This is the right side wall of a tabletop robot's box-shaped head, which tips back by hand to reach the cells. Datum: middle of the wall's lower edge, y to the rear, z up, in mm.

- Front and rear walls are 2.5 thick, with outer faces at y = ±36.5. Each has openings 6.2 high and 2.5 deep, centred at z = 10.5 and 22.5. The rear wall is also cut away from z = 6.5 to 10.4.
- The top panel is 2.5 thick, its upper face at z = 35. Its fingers are 6.7 wide, at y = ±6.7 and ±20.1.
- The hinge axis is at y = 36.5, z = 0. A fixed ring of radius 10 round it lies in the same plane as this wall. The head turns 60° back and must never touch it.
- Joints are glued.
- The wall takes half of a 5 N push on the open head.
- Dry indoor use; 50 a year.

The difficult corner is the lower rear one, where the fixed hinge ring occupies this wall's own plane. I cut it away on an arc of 10.4 mm radius about the hinge axis. Because arc and ring are concentric, the 0.4 mm gap stays the same from shut to 60°.

The arc takes the lower part of one rear finger, which leaves it about 3 mm high. The upper rear finger keeps its full 6 mm, and with glue the two carry the 2.5 N that falls to this side.

The wall is 2.5 mm card, laser-cut, so its fingers end flush in walls of the same thickness. It is 68 mm long between the end walls and 73 mm over the fingers. Four notches in the upper edge, 6.9 mm wide, take the top panel's 6.7 mm fingers with 0.2 mm play, enough to push the box together by hand before the glue sets.

The part in CadQuery (millimetres):

```python
"""Head right, drawn flat: x runs to the rear (the brief's y), y up (its z), and z from the outer face inward."""

import cadquery as cq

T = 2.5  # panels
PLAY = 0.2  # a notch or slot is this much wider than its finger
DEPTH = 73
HEAD_H = 35
FINGERS = 4  # of the top panel, along this wall's upper edge
FINGER_Y = 6.7
FINGER_Z = 6
HEAD_JOINT_Z = 16.5
LUG_R, LUG_GAP = 10, 0.4


def side_wall(depth, height, finger, level_z, upright, upright_z, levels=FINGERS, uprights=2, t=T):
    """A side wall: fingers into both ends, notched along one level edge."""
    fingers = (
        cq.Workplane("XY", origin=(0, upright_z, 0))
        .rarray(depth, 2 * upright, 1, uprights)
        .rect(depth, upright)
        .extrude(t)
    )
    notches = (
        cq.Workplane("XY", origin=(0, level_z, 0))
        .rarray(2 * finger, height, levels, 1)
        .rect(finger + PLAY, t)
        .extrude(t)
    )
    return (
        cq.Workplane("XY")
        .box(depth - 2 * t, height, t, centered=(True, False, False))
        .union(fingers)
        .cut(notches)
    )


lug_clearance = cq.Workplane("XY").center(DEPTH / 2, 0).circle(LUG_R + LUG_GAP).extrude(T)

result = side_wall(DEPTH, HEAD_H, FINGER_Y, HEAD_H - T / 2, FINGER_Z, HEAD_JOINT_Z).cut(lug_clearance)
```
